A control box with 400 V switchgear, about 10 kg in all, stands on a 3 mm steel deck and needs a floor that ties its four painted 2 mm aluminium walls together and holds it down; 30 a year, indoors and dry. The box measures 172 × 368 mm outside, and from the centre of that footprint its long walls have 4.5 mm screw holes 92 mm to each side and its end walls 43 mm to each side, all 5 mm above the deck, while M6 × 10 screws come up through the deck on a pattern of 90 × 280 mm. Inside, the floor takes the protective earth's M5 screw, 55 mm left of the centre and 110 mm behind it, and two cable-tie mounts with M5 studs, 5 mm to the right, one 15 mm in front and one 55 mm behind.

The walls need something solid to be screwed to at the bottom, and that is the floor. I make it a 10 mm plate of 6061, 168 × 364 mm, which just fills the space inside the 2 mm walls.

Each edge gets two M4 threads at half height, eight in all. In 10 mm they have 3 mm of metal above and below; in a sheet as thin as the walls there would be no room for them.

Four M6 threads go right through on 90 × 280 mm. The screws lose 3 mm in the deck and still engage over 7 mm, so the box is fastened from beneath and no nut is needed among live parts. Three more through threads, M5, take the earth screw and the tie mounts.

The outline is laser-cut and all the holes are drilled and tapped. The plate stays bare, because paint would insulate the earth lug and the walls. That alone does not earth the walls, which are painted: inside, round their M4 screw holes, they must be masked before painting, so that bare metal bears on the plate's edges.

The part in FreeCAD (millimetres):

```python
"""Control floor."""

import FreeCAD as App
import Part
from FreeCAD import Vector

UP = Vector(0, 0, 1)
DOWN = Vector(0, 0, -1)
SIDES = (-1, 1)
PITCH = {3: 0.5, 4: 0.7, 5: 0.8, 6: 1, 8: 1.25, 10: 1.5, 12: 1.75, 16: 2}
CORE = {3: 2.5, 4: 3.3, 5: 4.2, 6: 5, 8: 6.8, 10: 8.5, 12: 10.2, 16: 14}  # tap drills
SHEET = 2
CASE_FLOOR = 10
CONTROL_CASE = (172, 368, 417, 2)
UNIT_FEET = (90, 280)
FLOOR_TIES = [(5, -15), (5, 55)]
CONTROL_EARTH = (-55, 110)


def seats(points, way=UP):
    return [(Vector(*point), way) for point in points]


def corners(w, l, z=0, at=(0, 0)):
    return [(at[0] + i * w / 2, at[1] + j * l / 2, z) for i in SIDES for j in SIDES]


def level(points, z):
    return [(point[0], point[1], z) for point in points]


def drill(shape, places, d, depth):
    """Holes that go in against each place's way; a tapped hole has its thread's major diameter."""
    return shape.cut([Part.makeCylinder(d / 2, depth, point, -way) for point, way in places])


def tap(shape, places, m, depth):
    """Blind tapped holes: the core is drilled three pitches deeper than the thread."""
    shape = drill(shape, places, m, depth)
    return drill(shape, places, CORE[m], depth + 3 * PITCH[m])


def side_screws(case, s):
    return seats([(s * case[0] / 2, i * case[1] / 4, CASE_FLOOR / 2) for i in SIDES], Vector(s, 0, 0))


def end_screws(case, s):
    return seats([(i * case[0] / 4, s * case[1] / 2, CASE_FLOOR / 2) for i in SIDES], Vector(0, s, 0))


def case_floor(case):
    w, l = case[0] - 2 * SHEET, case[1] - 2 * SHEET
    floor = Part.makeBox(w, l, CASE_FLOOR, Vector(-w / 2, -l / 2, 0))
    for s in SIDES:
        floor = tap(floor, side_screws(case, s) + end_screws(case, s), 4, 12)
    return floor


p = case_floor(CONTROL_CASE)
p = drill(p, seats(corners(*UNIT_FEET), DOWN), 6, CASE_FLOOR)
p = drill(p, seats(level([*FLOOR_TIES, CONTROL_EARTH], CASE_FLOOR)), 5, CASE_FLOOR)

result = p
Part.show(result)
```
